- Lit window in the left side of a toy dinosaur's torso; it spreads the light of one LED. 60,000 a year.
- Coordinates in mm: x to the tail, y up, z out from the toy's middle plane.
- Opening in the shell, as x: lower y to upper y. −25: 213 to 219; −21: 210.4 to 221; −15: 209.4 to 220.8; −9.5: 210.4 to 218; −7: 212.6 to 214.6. A smooth curve joins the points. Near the skin the opening is 0.1 mm larger than this all round, by its draft.
- The torso's skin is doubly curved and lies at about z = 36.5 over the LED. The window should follow it.
- Behind the opening is a well with its floor at z = 29, on which the window may stand.
- A 3 mm LED comes through a 4.1 mm hole in the floor at (−15, 215.1) and reaches z = 33.2. Its 3.8 mm collar stays in the hole and ends at z = 29.
- Indoor play: knocks and scuffs, no other load.

The window has to pass light and take knocks, so I mould it in polycarbonate.

The visible part is a plate 1.7 mm thick that follows the torso's skin. It lies 0.2 mm below the skin, so the shell around it takes the scuffs.

A 5.6 mm post on its back stands on the well's floor at z = 29. The post sets the depth, whatever the curved edge does, and gives the glue a flat seat. It widens by 1° toward the plate, so it draws cleanly from the mould.

A 3.04 mm bore in the post takes the LED. It is 4.6 mm deep and the LED reaches in 4.2 mm, which leaves 0.4 mm over its dome. The ring of plastic round it is about 1.3 mm thick.

The plate clears the opening by 0.1 mm all round, and its front tip ends 0.5 mm short of it. The gate goes there, and its vestige stays clear of the opening's edge.

The part in build123d (millimetres):

```python
"""Left flank window."""

import math
from functools import cache
from itertools import accumulate
from build123d import *

DRAFT = 1.0
RIM_DRAFT = 3.0
SKIRT = 1.0
CEMENT = 0.04
TORSO = ((-68.3, 241.7, -12.1, 267.9, 26, 2.4, 2.4, 0.5), (-70, 232, -3, 261, 29, 2.8, 2.3, 0.5), (-71, 218, 8, 247, 32.5, 3, 2.2, 0.5),
         (-70, 201, 26, 234, 36, 2.9, 2.2, 0.57), (-61, 180, 44, 219, 38.5, 2.5, 2.3, 0.62), (-48, 157, 61, 200, 38, 2.4, 2.4, 0.62),
         (-35, 134, 73, 177, 35, 2.5, 2.5, 0.6), (-16, 116, 81, 156, 32, 2.6, 2.5, 0.58), (10, 105, 84, 143, 28.5, 2.6, 2.4, 0.55), (32, 100, 85, 132.6, 25.5, 2.6, 2.3, 0.5))
TORSO_SWELLS = ((14, 198, 26, 11, 3), (-20, 245, 16, 9, 1.5))  # x, y, their spreads, height
WINDOW = ((-25, 213, 219), (-21, 210.4, 221), (-15, 209.4, 220.8), (-9.5, 210.4, 218), (-7, 212.6, 214.6))
FLANK_LED = 29.0
GATE_RELIEF = 0.4  # off the window's front tip: room for the vestige of its gate
CUT = Mode.SUBTRACT


def tan(degrees):
    return math.tan(math.radians(degrees))


def polar(at, radius, degrees):
    return (at[0] + radius * math.cos(math.radians(degrees)), at[1] + radius * math.sin(math.radians(degrees)))


def bearing(a, b):
    return math.degrees(math.atan2(b[1] - a[1], b[0] - a[0]))


def grown(points, by):
    """The corners of a closed outline, moved outward."""
    turn = math.copysign(1, sum(p[0] * q[1] - q[0] * p[1] for p, q in zip(points, [*points[1:], points[0]])))
    out = []
    for k, p in enumerate(points):
        a, b = (Vector(p) - Vector(points[k - 1])).normalized(), (Vector(points[(k + 1) % len(points)]) - Vector(p)).normalized()
        shift = Vector(a.Y + b.Y, -a.X - b.X) * (turn * by / (1 + a.dot(b)))
        out.append((p[0] + shift.X, p[1] + shift.Y))
    return out


def contour(outline, grow=0.0, z=0.0):
    """The edges of a closed outline. Points of it are joined by lines; a list of points among them is a smooth run."""
    runs = [run if isinstance(run, list) else [run] for run in outline]
    points, edges, k = [Vector(*p, z) for p in grown([p for run in runs for p in run], grow)], [], 0
    if len(runs) == 1:
        return [Edge.make_spline(points, periodic=True, parameters=list(range(len(points) + 1)))]
    for run in runs:
        if len(run) > 1:
            edges.append(Edge.make_spline(points[k:k + len(run)]))
        k += len(run)
        edges.append(Edge.make_line(points[k - 1], points[k % len(points)]))
    return edges


class Slab(BasePartObject):
    """An outline raised from z0 to z1. It is true at z0 and narrows toward z1 by the draft (a negative draft widens it)."""

    def __init__(self, outline, z0, z1, draft=DRAFT, grow=0.0, mode=Mode.ADD):
        foot, head = contour(outline, grow, z0), contour(outline, grow - abs(z1 - z0) * tan(draft), z1)
        sides = [Face(Wire.make_polygon([a @ 0, a @ 1, b @ 1, b @ 0])) if a.geom_type == GeomType.LINE else Face.make_surface_from_curves(a, b) for a, b in zip(foot, head)]
        super().__init__(Solid(Shell([Face(Wire(foot)), Face(Wire(head)), *sides])), mode=mode)


class Post(BasePartObject):
    """A round post of diameter d at z0 that narrows toward z1 by the draft."""

    def __init__(self, d, z0, z1, draft=0.0, mode=Mode.ADD):
        plane, height = Plane((0, 0, z0), x_dir=(1, 0, 0), z_dir=(0, 0, z1 - z0)), abs(z1 - z0)
        super().__init__(Solid.make_cone(d / 2, d / 2 - height * tan(draft), height, plane) if draft else Solid.make_cylinder(d / 2, height, plane), mode=mode)


def bar(a, b, width):
    """The outline of a straight rib from a to b."""
    way = bearing(a, b)
    return [polar(a, width / 2, way - 90), polar(b, width / 2, way - 90), polar(b, width / 2, way + 90), polar(a, width / 2, way + 90)]


def faired(rows):
    """A smooth curve through rows of sizes, as a function of the distance along it, and the distance at which each row lies."""
    steps = [max(abs(v - u) for u, v in zip(a[:5], b[:5])) / 2 + math.dist(a[:5], b[:5]) / 3 for a, b in zip(rows, rows[1:])]
    rates = [[(v - u) / h for u, v in zip(a, b)] for a, b, h in zip(rows, rows[1:], steps)]
    inner = [[(p * j + q * h) / (h + j) for p, q in zip(a, b)] for a, b, h, j in zip(rates, rates[1:], steps, steps[1:])]
    slopes, marks = [rates[0], *inner, rates[-1]], [0, *accumulate(steps)]

    def row(s):
        k = max(0, min(sum(m <= s for m in marks) - 1, len(steps) - 1))
        h, t = steps[k], (s - marks[k]) / steps[k]
        if not 0 <= t <= 1:
            return [a + r * h * t for a, r in zip(rows[k], rates[k])]
        return [(1 + 2 * t) * (1 - t) ** 2 * a + t * (1 - t) ** 2 * h * p + t * t * (3 - 2 * t) * b + t * t * (t - 1) * h * q
                for a, b, p, q in zip(rows[k], rows[k + 1], slopes[k], slopes[k + 1])]

    return row, marks


def rib_points(rib, swells, count):
    """Points over one rib (ax, ay, bx, by, height, fullness at a, fullness at b, place of the crest), from just under the parting at a round to b."""
    ax, ay, bx, by, height, full_a, full_b, crest = rib
    length, fine = math.hypot(bx - ax, by - ay), []
    for k in range(241):
        turn, power, half = math.pi * k / 240, 2 / (full_a if k < 120 else full_b), length * (-crest if k < 120 else 1 - crest)
        rise = math.sin(turn) ** power if 0 < k < 240 else 0
        fine.append((length * crest + (half - math.copysign(height * tan(RIM_DRAFT) * rise, half)) * abs(math.cos(turn)) ** power * (k != 120), (height + SKIRT) * rise - SKIRT))
    run, points, i = [0, *accumulate(math.dist(p, q) for p, q in zip(fine, fine[1:]))], [], 0
    for k in range(count):
        s = run[-1] * k / (count - 1)
        while i < 239 and run[i + 1] < s:
            i += 1
        along, z = (p + (q - p) * (s - run[i]) / (run[i + 1] - run[i]) for p, q in zip(fine[i], fine[i + 1]))
        x, y = ax + (bx - ax) * along / length, ay + (by - ay) * along / length
        swell = sum(high * math.exp(-((x - cx) / rx) ** 2 - ((y - cy) / ry) ** 2) for cx, cy, rx, ry, high in swells)
        points.append(Vector(x, y, z + swell * max(z, 0) / height))
    return points


@cache
def hull(ribs, inset=0.0, span=None, past=(0, 0), lean=(DRAFT, DRAFT), swells=(), grid=(14, 15)):
    """Half of a sculpted body, lofted through its ribs. With inset it is the room inside a wall of that thickness.
    span: the first and last rib; past: how far each end runs on beyond them; lean: the draft of the two end faces."""
    row, marks = faired(ribs)
    first, last = (marks[k] for k in span or (0, -1))
    wires = []
    for k in range(grid[0]):
        s = first - past[0] + (last + past[1] - first + past[0]) * k / (grid[0] - 1)
        points, ahead = rib_points(row(s), swells, grid[1]), rib_points(row(s + 0.2), swells, grid[1])
        across = (points[-1] - points[0]).normalized()
        along = Vector(across.Y, -across.X, 0) * math.copysign(1, Vector(across.Y, -across.X, 0).dot(ahead[grid[1] // 2] - points[grid[1] // 2]))
        shear = tan(lean[0]) - (tan(lean[0]) + tan(lean[1])) * (s - first) / (last - first)
        moved = []
        for i, (p, q) in enumerate(zip(points, ahead)):
            tangent = (points[min(i + 1, grid[1] - 1)] - points[max(i - 1, 0)]).normalized()
            out = across * -tangent.Z + Vector(0, 0, tangent.dot(across))
            steep = min(math.hypot(1, (q - p).dot(out) / max((q - p).dot(along), 1e-6)), 2.5)
            p = p - out * (inset * steep) if 0 < i < grid[1] - 1 else p + across * (inset * steep * (-1 if i else 1)) - Vector(0, 0, inset / 4)
            moved.append(p + along * (shear * p.Z))
        wires.append(Wire([Edge.make_spline(moved, parameters=list(range(grid[1]))), Edge.make_line(moved[-1], moved[0])]))
    return Solid.make_loft(wires)


@cache
def hit(body, start, way):
    """Where a ray first meets a body."""
    return min((p for p, _ in body.find_intersection_points(Axis(start, way))), key=lambda p: (p - Vector(start)).dot(Vector(way)))


def top(body, at):
    """The point of a half body's surface over a point of the side view."""
    return hit(body, (*at, 200), (0, 0, -1))


def patch(body, plane, rows, lift, thickness):
    """A plate that follows a body's surface, seen down the plane's Z. rows: (x, y0, y1) in the plane. A half body counts as whole."""
    row, marks = faired(rows)
    grid = []
    along, across = (24, 14) if rows[-1][0] - rows[0][0] > 45 else (12, 8)
    for k in range(along + 1):
        x, y0, y1 = row(marks[-1] * k / along)
        starts = [plane.from_local_coords((x, y0 + (y1 - y0) * i / across, 150)) for i in range(across + 1)]
        hits = [(hit(body, (p.X, p.Y, round(abs(p.Z), 9)), -plane.z_dir), math.copysign(1, p.Z)) for p in starts]
        grid.append([Vector(p.X, p.Y, p.Z * side) + plane.z_dir * lift for p, side in hits])
    return Solid.extrude(Face.make_surface_from_array_of_points(grid, tol=0.02, min_deg=3, max_deg=3), plane.z_dir * thickness)


def box_at(at, length, width, degrees):
    return bar(polar(at, -length / 2, degrees), polar(at, length / 2, degrees), width)


def lens(body, rows, socket_z):
    """A window that follows the shell, with a socket for an LED on its back."""
    with BuildPart() as window:
        add(patch(body, Plane.XY, [(rows[0][0] + 0.05, *rows[0][1:]), *rows[1:-1], (rows[-1][0] - 0.05, *rows[-1][1:])], -1.9, 1.7))
        Slab(box_at(rows[0][:2], 2 * GATE_RELIEF, 20, 0), 0, 45, 0, mode=CUT)
        with Locations(lens_middle(rows)):
            Post(5.6, socket_z, top(body, lens_middle(rows)).Z - 1, -DRAFT)
            Post(3 + CEMENT, socket_z - 1, socket_z + 4.6, mode=CUT)
    return window.part


def lens_middle(rows):
    return rows[2][0], (rows[2][1] + rows[2][2]) / 2


def torso_skin(inset=0.0):
    """Half of the torso as a solid, or with inset the room inside its wall."""
    return hull(TORSO, inset, past=(-max(inset, 0), 1 + max(inset, 0)), swells=TORSO_SWELLS, grid=(20, 21))


@cache
def make_left_flank_window():
    return lens(torso_skin(), WINDOW, FLANK_LED)


result = make_left_flank_window()
```
